- This part closes the moving end of a soft tubular actuator. It passes on the actuator's force, up to 0.7 N at 330 Hz, and its current at up to 1925 V.
- All positions are from the actuator's axis.
- Behind: the actuator's end, a ring from about 2.7 to 5.8 mm across, which needs contact all round. It is wound from a 0.37 mm strip, whose outer end stands up to 3.09 mm from the axis.
- In front: three insulating push rods of flat sheet. The main one stands upright on the axis; its end is 0.4 × 1.4 mm, with shoulders 1.8 mm wide. Two lie flat at 2.65 mm above and below; their ends are 0.13 × 1.2 mm, with shoulders 1.6 mm wide.
- Each rod needs 0.05 mm all round for setting and must not tilt.
- A 0.1 mm wire is soldered to the front face, 2.5 mm from the axis.
- Stay within a radius of 3.2 mm. The carbon frame begins 3.7 mm from the axis, and the voltage needs 0.5 mm of air.
- Moving mass costs lift. 40 a year.

It must conduct, take solder and stay flat, all at very little mass. Aluminium 7075 foil of 0.16 mm is light and stiff. Bare aluminium solders badly, so the laser-cut disc gets 1 µm of nickel, which also keeps the contact with the actuator good.

A plain 6 mm disc backs the 5.8 mm ring, except at the outer slots and along the last quarter turn of the strip, which stands out past the rim by up to 0.09 mm. There 0.28 mm or more of the strip's 0.37 mm still lies on the disc, save where it crosses the upper slot: at that slot's corners only 0.16 mm does. The turns further in still touch the disc all round. The rods' ends enter slots, which hold them against tilting better than a butt joint, and their shoulders bear on the face to carry the push. The slots are 0.5 × 1.5 mm on the axis and 0.23 × 1.3 mm above and below, so each end has its 0.05 mm for glue.

The outer slots leave 0.16 mm of rim at their corners. That is the narrowest place in the part, and it limits how far out the rods can sit.

The model, in build123d:

```python
"""Front cap. A plain disc that carries force and current at the actuator's moving end; the ends of the push rods, here called tongues, enter its slots.

The actuator's axis is z, which points forward from the back face at z = 0; y is up."""

from build123d import *

PLATE = 0.16
PLY, ADHESIVE = 0.07, 0.012  # in the laminates that the push rods drive, which set where the slots lie
GLASS_SHEET = 0.13
FRAME_WIDTH = 2.8
INSIDE = FRAME_WIDTH - 2 * PLATE
SHELF_Z = 1.85
CAP_DIAMETER = 6
GUIDE_TONGUE_ROOT, SHOULDER = 1.6, 0.2  # the outer push rods widen toward the cap, which they hold against sway
MAIN_TONGUE_ROOT = 1.8  # the main push rod widens toward the cap, where its glued end takes a side pull
MAIN_TONGUE = 0.4
FLOAT = 0.05  # all round each tenon in the front cap, filled with epoxy where the tongue comes to lie
MAIN_FILM = 0.075  # inside the laminate that the main push rod drives
PIVOT_FILM = 0.1  # inside the laminate that ties the main linkage to the frame
GUIDE_FILM = 0.025
MAIN_LAMINATE, PIVOT_LAMINATE, GUIDE_LAMINATE = (2 * (PLY + ADHESIVE) + film for film in (MAIN_FILM, PIVOT_FILM, GUIDE_FILM))
MAIN_BLOCK = 0.55  # holds those two laminates apart
GUIDE_BLOCK = 0.6
MAIN_LEVER = MAIN_BLOCK + (MAIN_LAMINATE + PIVOT_LAMINATE) / 2
GUIDE_LEVER = GUIDE_BLOCK + GUIDE_LAMINATE
STROKE_Y = -INSIDE / 2 + PIVOT_LAMINATE / 2
MAIN_INPUT_Y = STROKE_Y + MAIN_LEVER
GUIDE_INPUT_Z = SHELF_Z + PLATE / 2 + GUIDE_LAMINATE / 2 + GUIDE_LEVER
MAIN_TONGUE_Y = MAIN_INPUT_Y + (MAIN_LAMINATE + MAIN_TONGUE) / 2
GUIDE_TONGUE_Z = GUIDE_INPUT_Z - (GUIDE_LAMINATE + GLASS_SHEET) / 2

with BuildPart() as part:
    with BuildSketch():
        Circle(CAP_DIAMETER / 2)
        with GridLocations(0, 2 * GUIDE_TONGUE_Z, 1, 2):
            Rectangle(GUIDE_TONGUE_ROOT - 2 * (SHOULDER - FLOAT), GLASS_SHEET + 2 * FLOAT, mode=Mode.SUBTRACT)
        with Locations((MAIN_TONGUE_Y, 0)):
            Rectangle(MAIN_TONGUE + 2 * FLOAT, MAIN_TONGUE_ROOT - 2 * (SHOULDER - FLOAT), mode=Mode.SUBTRACT)
    extrude(amount=PLATE)

result = part.part
```
